The front half of the waist cover on a round service robot; it hides the electronics and comes off for service. 100 a year.

Datum: the robot's vertical axis, at the top face of the cover below.
- It stands on 2 mm foam tape on that face, to be squeezed by about a third.
- The belly cover's rim is 165 mm up, at radius 246. The waist must draw off forward beneath it.
- Four brackets with M4 nuts touch its inside at radius 232: 15 and 136 mm up, 55° to each side of the front.
- At each side a sprayer's hanger passes out, 156 to 158 mm up and 60 mm to the front of the side axis.
- Foam round a plate inside reaches radius 233 near the hangers and must seal on the wall.
- It meets the rear half at the sides.
- Mist and wiping with cleaners.

A plain half cylinder needs no forming tool. A blank of 3 mm ABS, 780 by 180 mm, is bent hot over a drum. Heat shrinks extruded sheet by up to several per cent, and 1 % of the length is already 7 mm. So the half is trimmed to its edges, about 733 mm round, and gets its holes and notches only after bending, in a jig. The bend strains the sheet by only 0.6 %; done cold, it would spring back. Paint finishes it.

The inner radius of 232 mm lies against the brackets and squeezes the inner foam by 1 mm. The lower edge stands 1.3 mm up, which presses the tape by a third. The upper edge ends at 164.5 mm, 0.5 mm below the belly's rim. With the screws out, the tape can lift the half by 0.7 mm, which is 0.2 mm too high, so it must be pressed down by hand as it slides out under the belly.

At each end a notch, 10.5 mm deep, runs 16° from the side axis. That is 64 mm at the inner face, 4 mm more than the hanger, with 2 mm free below it. The ends stop 0.1° short of the side axis, which leaves a seam of 0.8 mm.

Four 4.5 mm holes take M4 screws.

CAD program (CadQuery, mm):

```python
"""Waist front. Z is the robot's axis, with z = 0 on the ground, 385 mm below the brief's datum; the front is toward -Y."""

import cadquery as cq

CLEAR = {3: 3.4, 4: 4.5, 5: 5.5, 6: 6.6, 8: 9.0}
WALL = 3  # formed ABS covers
SHOULDER_TOP = 385
WAIST_R, WAIST_TOP = 235, 549.5  # the halves draw off under the belly's rim
TAPE_GAP = 1.3
HANGER_NOTCH = 32
PLATE_T = 5  # the plate inside, on which the hangers lie
BULKHEAD_Z = 536
BULKHEAD_TOP = BULKHEAD_Z + PLATE_T
TAB_HOLE = 15
TAB_ANGLES = (215, 325, 35, 145)


def hoop(radii, zs, arc=360, first=0):
    """A ring or part of one about Z."""
    return (
        cq.Workplane("XZ")
        .moveTo(sum(radii) / 2, sum(zs) / 2)
        .rect(radii[1] - radii[0], zs[1] - zs[0])
        .revolve(arc, (0, 0, 0), (0, 1, 0))
        .rotate((0, 0, 0), (0, 0, 1), first)
    )


waist = hoop((WAIST_R - WALL, WAIST_R), (SHOULDER_TOP + TAPE_GAP, WAIST_TOP), 179.8, 180.1)
for side in (180, 360):  # the sprayers' hangers pass here
    waist = waist.cut(
        hoop((WAIST_R - 5, WAIST_R + 2), (BULKHEAD_TOP - 2, WAIST_TOP), HANGER_NOTCH, side - HANGER_NOTCH / 2)
    )

waist_screws = (
    cq.Workplane("YZ", origin=(WAIST_R, 0, 0))
    .pushPoints([(0, SHOULDER_TOP + TAB_HOLE), (0, BULKHEAD_Z - TAB_HOLE)])
    .circle(CLEAR[4] / 2)
    .extrude(-5)
)
for angle in TAB_ANGLES[:2]:
    waist = waist.cut(waist_screws.rotate((0, 0, 0), (0, 0, 1), angle))

result = waist
```
